A drone's winch draws a parcel's hook up into this part, which guides, holds and steadies it in flight. The datum is its top face on the line's axis. It screws up to a housing on an 18 × 46 mm pattern, within 42 × 90 mm. The hook's nose is 10 mm across with a 4 mm tip, which stops 8.4 mm down. From one side come a sensor of 6.5 mm, 13 mm down, and a latch with an M6 nose and 3 mm pin, 22.5 mm down. An M3 set screw from the top face, in a 4 × 6 mm insert 10 mm toward that side, holds the sensor. A 27 mm collar with an 18.8 mm bore for the hook slides 7 mm on two 2 mm cross pins, its lower face resting 55 mm down. A 23.5 mm spring presses it down from a step 32 mm down. Two foam pads, 102 × 22 mm, sit 83 mm down and 47 mm either side. A ceramic eye, 6 × 4 mm, centres the line. A landing pulls the latch with 72 N. Need: 40 yearly.

The hook arrives swinging, so the way in narrows by steps: the collar's 18.8 mm bore within a 27.5 mm skirt, a 45° funnel, a 10.8 mm bore for the 10 mm nose, and a cone that centres the tip under the eye.

A block on one side of the guide gives the latch and sensor their depth. The latch screws into a brass insert melted into an 8 mm hole, because M6 threads in plastic would wear. Two slots in the skirt, 9 mm tall, let the 2 mm collar pins travel 7 mm.

The pads must stand wide to stop the parcel rocking. Two legs flare from 42 to 102 mm wide on the way down. Their walls are 1.6 mm measured level, 1.45 mm square through the lower sides, and open toward the middle, which saves mass; each ends in a 2.4 mm floor for its pad.

The flange is 4 mm thick. PETG is printed with the flange on the bed and supports under the overhangs.

The model, in FreeCAD:

```python
"""Dock. z = 0 is the plane of the drone's arms, 76 mm above the dock's top face; z points up."""

import FreeCAD as App
import Part
from FreeCAD import Vector

PARCEL_DROP = 788  # from the arms down to the parcel's top
M3_CLEAR = 3.2
PRINT_PLAY = 0.2
WINCH_W = 42
WINCH_L = 90
WINCH_FLOOR = -76
DOCK_FLANGE_T, DOCK_WALL, DOCK_PAD_T = 4, 1.6, 10
LOCK_DROP = 0.6  # the hook sinks so far from home on to the lock pin
DOCK_SQUEEZE = 1 + LOCK_DROP  # of the pads by the parcel at home. Soft open-cell polyurethane, 0.008 MPa (2 kPa at 25 %): 6 N
DOCK_TOP = WINCH_FLOOR - DOCK_FLANGE_T
DOCK_LEG = ((DOCK_TOP, 21, 33, 45), (-108, 27, 33, 50), (-159, 51, 36, 58))  # z, half width, y inside, y outside
DOCK_SCREWS = (18, 46)
GUIDE_D, GUIDE_W, GUIDE_END, GUIDE_BORE, GUIDE_MOUTH = 20, 30, -108, 10.8, 4.5
SKIRT_D, SKIRT_BORE, SKIRT_END = 32, 27.5, -132
COLLAR_Z = -131
COLLAR_LIFT = 7
COLLAR_PIN_Z = 2.5
COLLAR_PIN_D = 2
LOCK_PIN_D = 3
LOCK_HOLE = 4
HOME_Z = -89
HOME_HOLE = 6.6
HOME_SCREW_X = -10
LOCK_INSERT_D = 8
LOCK_INSERT_L = 6.8
HOME_INSERT_D = 4
EYE_D, EYE_H = 6, 4
LINE_OUT = PARCEL_DROP + DOCK_LEG[-1][0] - DOCK_PAD_T + DOCK_SQUEEZE
HOOK_L = 58
NOSE_TIP_D = 4
HOOK_GROOVE = (41.5, 46)
SLACK = 2.5
HANDLE_H = 22.5
HOOK_HOME = HANDLE_H + SLACK + LINE_OUT - PARCEL_DROP  # the mouth of the docked hook
LOCK_Z = HOOK_HOME + HOOK_GROOVE[1] - LOCK_DROP - LOCK_PIN_D / 2


def grid(x, y):
    """The four corners of a rectangle about the origin."""
    return [(i * x / 2, j * y / 2) for i in (-1, 1) for j in (-1, 1)]


def block(x, y, z):
    """A box between two values of each coordinate."""
    return Part.makeBox(x[1] - x[0], y[1] - y[0], z[1] - z[0], Vector(x[0], y[0], z[0]))


def rod(d, start, end):
    """A cylinder between two points."""
    way = Vector(*end) - Vector(*start)
    return Part.makeCylinder(d / 2, way.Length, Vector(*start), way)


def drilled(d, at, way, depth):
    """A blind hole with a drill's point of 118 degrees."""
    at, way = Vector(*at), Vector(*way).normalize()
    hole = Part.makeCylinder(d / 2, depth, at, way)
    return hole.fuse(Part.makeCone(d / 2, 0, 0.3 * d, at + way * depth, way))


def polygon(points):
    """A flat face from its corners."""
    return Part.Face(Part.makePolygon(points + points[:1]))


def turned(profile):
    """A round piece from its half section (radius, z)."""
    section = polygon([Vector(x, 0, z) for x, z in profile])
    return section.revolve(Vector(0, 0, 0), Vector(0, 0, 1), 360)


DOCK_HOLES = grid(*DOCK_SCREWS)


def dock_leg(wall):
    """One flared leg, or with a wall the hollow on its inner side."""
    front = polygon([Vector(half - wall, 0, z) for z, half, _, _ in DOCK_LEG[::-1]]
                    + [Vector(wall - half, 0, z) for z, half, _, _ in DOCK_LEG])
    side = polygon([Vector(-60, outer - wall, z) for z, _, _, outer in DOCK_LEG[::-1]]
                   + [Vector(-60, inner - wall, z) for z, _, inner, _ in DOCK_LEG])
    leg = front.extrude(Vector(0, 60, 0)).common(side.extrude(Vector(120, 0, 0)))
    return leg.common(block((-60, 60), (0, 60), (DOCK_LEG[-1][0] + 1.5 * wall, DOCK_TOP)))


g, r, skirt, inside = GUIDE_W / 2, GUIDE_BORE / 2, SKIRT_D / 2, SKIRT_BORE / 2
seat, tip, stop = WINCH_FLOOR - EYE_H, NOSE_TIP_D / 2, HOOK_HOME + HOOK_L + 0.1  # the winch draws the hook's nose into this cone
leg = dock_leg(0).cut(dock_leg(DOCK_WALL))

dock = block((-WINCH_W / 2, WINCH_W / 2), (-WINCH_L / 2, WINCH_L / 2), (DOCK_TOP, WINCH_FLOOR))
guide = turned([(0, DOCK_TOP), (GUIDE_D / 2, DOCK_TOP), (GUIDE_D / 2, GUIDE_END + 1 + skirt - GUIDE_D / 2),
                (skirt, GUIDE_END + 1), (skirt, SKIRT_END), (0, SKIRT_END)])
dock = dock.multiFuse([
    leg,
    leg.rotated(Vector(0, 0, 0), Vector(0, 0, 1), 180),
    guide,
    block((-g, 0), (-7, 7), (GUIDE_END, DOCK_TOP)),
]).removeSplitter()

bore = turned([(0, WINCH_FLOOR), (EYE_D / 2 + 0.1, WINCH_FLOOR), (EYE_D / 2 + 0.1, seat), (tip, seat), (tip, stop),
               (r, stop + tip - r), (r, GUIDE_END + GUIDE_MOUTH), (r + GUIDE_MOUTH, GUIDE_END),
               (inside, GUIDE_END), (inside, SKIRT_END + 1), (inside + 1, SKIRT_END), (0, SKIRT_END)])
dock = dock.cut(bore)

# the collar's pins run in these
slot_w, slot_h = COLLAR_PIN_D + 3 * PRINT_PLAY, COLLAR_LIFT + COLLAR_PIN_D
slot_z = COLLAR_Z + COLLAR_PIN_Z + COLLAR_LIFT / 2
slot = block((-slot_w / 2, slot_w / 2), (-skirt - 1, skirt + 1), (slot_z - slot_h / 2, slot_z + slot_h / 2))
slot = slot.makeFillet(0.5, [e for e in slot.Edges if e.Length > 2 * skirt])
dock = dock.cut(slot)

dock = dock.cut(drilled(LOCK_INSERT_D, (-g, 0, LOCK_Z), (1, 0, 0), LOCK_INSERT_L))
for d, z in ((LOCK_HOLE, LOCK_Z), (HOME_HOLE, HOME_Z)):
    dock = dock.cut(rod(d, (-g, 0, z), (0, 0, z)))
dock = dock.cut(rod(HOME_INSERT_D, (HOME_SCREW_X, 0, WINCH_FLOOR), (HOME_SCREW_X, 0, HOME_Z)))
for hole in DOCK_HOLES:
    dock = dock.cut(rod(M3_CLEAR, (*hole, DOCK_TOP), (*hole, WINCH_FLOOR)))

result = dock.removeSplitter()
Part.show(result)
```
